In the head of a pipe clamp, a fixed steel shaft of 29.84 mm diameter and 370 mm length has to stand square and central in a 10 mm steel plate, and this part holds it there and keeps it from sliding. The plate has a 50 mm hole and four M8 threads on a 72 mm circle; two hollow rods slide over the shaft's ends, with bushes that work up to 174 mm from the plate's middle and leave about 0.25 mm of radial room, and they lean on it with about 350 N at most. Keep within 45 mm of the plate's rear face and don't stand out of its front face; we need 30 a year.

The shaft has to stay within about 0.25 mm of centre at 174 mm from the plate's middle. Held only by the plate's 10 mm, a shaft with 0.05 mm of play could tilt by almost 0.9 mm out there. I therefore make the bore 39 mm long, 29.89 mm in diameter, which cuts the tilt to less than a third of that.

It is turned from S355 bar. A 49.96 mm spigot centres it in the plate's hole and ends 1 mm short of the front face. The flange is 92 mm across and 12 mm thick, with four 9 mm holes for M8 screws. Behind it a 50 mm neck reaches 30 mm from the plate, well inside the room given. An M8 set screw in the neck, 21 mm from the plate, stops the shaft from sliding and presses it against one side of the bore, which takes up most of the tilt that is left. 350 N at 174 mm is only 61 N m, which the flange spreads over four screws.

The model, in FreeCAD:

```python
"""Shaft hub."""

import math

import FreeCAD as App
import Part
from FreeCAD import Vector

CENTRE_T = 10
SHAFT_D = 30
SHAFT_PLAY = 0.16
HUB_D, HUB_FLANGE_D, HUB_FLANGE_T, HUB_L, HUB_SCREW_R, HUB_SET_Z = 50, 92, 12, 30, 36, 21
PLUS_X = Vector(1, 0, 0)
PLUS_Z = Vector(0, 0, 1)


def polar(r, degrees):
    return r * math.cos(math.radians(degrees)), r * math.sin(math.radians(degrees))


def circle_of(r, count, start=0):
    return [polar(r, start + 360 * k / count) for k in range(count)]


def bore(start, along, d, length):
    return Part.makeCylinder(d / 2, length, Vector(*start), along)


def turned(profile):
    """Revolves a closed outline of (radius, z) about Z."""
    points = [Vector(r, 0, z) for r, z in profile]
    face = Part.Face(Part.makePolygon(points + points[:1]))
    return Part.makeSolid(face.revolve(Vector(0, 0, 0), PLUS_Z, 360).Shells[0])


HUB_SPIGOT_R = (HUB_D - 0.04) / 2
HUB_OUTSIDE = [(HUB_SPIGOT_R - 1, 1 - CENTRE_T), (HUB_SPIGOT_R, 2 - CENTRE_T), (HUB_SPIGOT_R, 0), (HUB_FLANGE_D / 2 - 1, 0), (HUB_FLANGE_D / 2, 1), (HUB_FLANGE_D / 2, HUB_FLANGE_T - 1),
               (HUB_FLANGE_D / 2 - 1, HUB_FLANGE_T), (HUB_D / 2, HUB_FLANGE_T), (HUB_D / 2, HUB_L - 1), (HUB_D / 2 - 1, HUB_L)]
HUB_BORE_R = (SHAFT_D - SHAFT_PLAY + 0.05) / 2
HUB_INSIDE = [(HUB_BORE_R + 1, 1 - CENTRE_T), (HUB_BORE_R, 2 - CENTRE_T), (HUB_BORE_R, HUB_L - 1), (HUB_BORE_R + 1, HUB_L)]


def make_shaft_hub():
    part = turned(HUB_OUTSIDE + HUB_INSIDE[::-1])
    for x, y in circle_of(HUB_SCREW_R, 4, 45):
        part = part.cut(bore((x, y, 0), PLUS_Z, 9, HUB_FLANGE_T))
    return part.cut(bore((0, 0, HUB_SET_Z), PLUS_X, 8, HUB_D))


result = make_shaft_hub()
Part.show(result)
```
